Each tooth of a twelve-tooth servo motor carries one of these, so we need 120,000 a year. Four in series make a phase.
- Electrical: 3.6 A lasting, 11 A peak. The motor needs 48.5 mN m per ampere; each turn per tooth gives 2.23.
- Core to wind on: 2.96 wide and 20 long, with half-round ends of radius 1.48 that start 0.4 past the tooth.
- Room along the tooth: radius 10.63 to 15.62 from the motor axis, between cheeks at least 3 high outside and 3.6 inside.
- The next coils stand at 30° to either side and must not touch.
- Both ends go to 0.6 mm pins at the rear, at radius 16.3 and 1.25 to each side of the tooth's middle, 3.8 past the tooth.
- Insulation class F.

The torque asks for 48.5 / 2.23 = 21.7, so 22 turns. I take the thickest wire that lies in neat layers: 0.5 mm copper, 0.54 over its enamel, at a pitch of 0.55. Nine turns then take 4.94 of the 4.99 mm between the cheeks.

The layers hold nine, eight and five turns. The room to the next coil narrows toward the shoe, and a third layer begun there would run into its neighbour. It therefore keeps to the fourth to eighth places, which leaves about 0.45 between coils.

The wire starts at the yoke end, next to its pin. All turns step over at the rear, so the front end turns stay low. Both ends rise, run outward and hook round their pins for soldering.

At 3.6 A the wire carries 18 A/mm². That is high, and needs impregnation and a good heat path through the tooth.

CAD program (build123d, mm):

```python
"""Coil."""

from math import asin, copysign, degrees
from build123d import *

SHEET = 0.5
SHEETS = 40
STACK = SHEET * SHEETS
TOOTH_W = 2.6
SHOE_X = 10.45
YOKE_X = 15.8
LINER_T = 0.18
FOOT_H = 0.4
PIN_D = 0.6
PIN_X = 16.3
PIN_Y = 1.25
WIRE_D, WIRE_PITCH, CROSSOVER = 0.5, 0.55, 0.43  # the pitch has room for the enamel, 0.54 across, which is not drawn
LAYERS = [range(8, -1, -1), range(0, 8), range(7, 2, -1)]  # the places of 9 + 8 + 5 turns, counted from the shoe
WRAP_Z, WRAP_BEND = STACK / 2 + 3.8, 0.6


def coil_sides():
    """Each straight run of the wire in winding order: x, y, and the z at which it turns. The turns step over at the rear."""
    first, end = (SHOE_X + YOKE_X - (len(LAYERS[0]) - 1) * WIRE_PITCH) / 2, STACK / 2 + FOOT_H
    runs = []
    for layer, places in enumerate(LAYERS):
        y = TOOTH_W / 2 + LINER_T + (layer + 0.5) * WIRE_PITCH
        for place in places:
            x, climbs = first + place * WIRE_PITCH, place == places[-1]
            runs += [(x, -y, -end), (x, y, end + (layer + 0.6 * climbs) * CROSSOVER)]
    return runs


def lead_out(x, y, z):
    """From the run at x, y up, outward and round the pin on its side."""
    hand, wrap_r = copysign(1, y), (PIN_D + WIRE_D) / 2
    corner, pin, up = Vector(x, y, WRAP_Z), Vector(PIN_X, hand * PIN_Y, WRAP_Z), Vector(0, 0, 1)
    heading = (pin - corner).normalized().rotate(Axis.Z, hand * degrees(asin(wrap_r / (pin - corner).length)))
    touch = pin + heading.rotate(Axis.Z, hand * 90) * wrap_r
    with BuildLine() as line:
        Line((x, y, z), corner - up * WRAP_BEND)
        TangentArc(corner - up * WRAP_BEND, corner + heading * WRAP_BEND, tangent=up)
        Line(corner + heading * WRAP_BEND, touch)
        TangentArc(touch, 2 * pin - touch, tangent=heading)
    return line.edges()


def coil_path():
    """The wire's middle, from one pin to the other."""
    runs = coil_sides()
    with BuildLine() as wire:
        add(lead_out(*runs[0]))
        for (x, y, turn), (next_x, next_y, next_turn) in zip(runs, runs[1:]):
            TangentArc((x, y, turn), (next_x, next_y, turn), tangent=(0, 0, turn))
            if (next_x, next_y, next_turn) != runs[-1]:
                Line((next_x, next_y, turn), (next_x, next_y, next_turn))
        add(lead_out(next_x, next_y, turn))
    return wire.wire()


path = coil_path()
with BuildPart() as coil:
    with BuildSketch(Plane(origin=path @ 0, z_dir=path % 0)):
        Circle(WIRE_D / 2)
    sweep(path=path)

result = coil.part
```
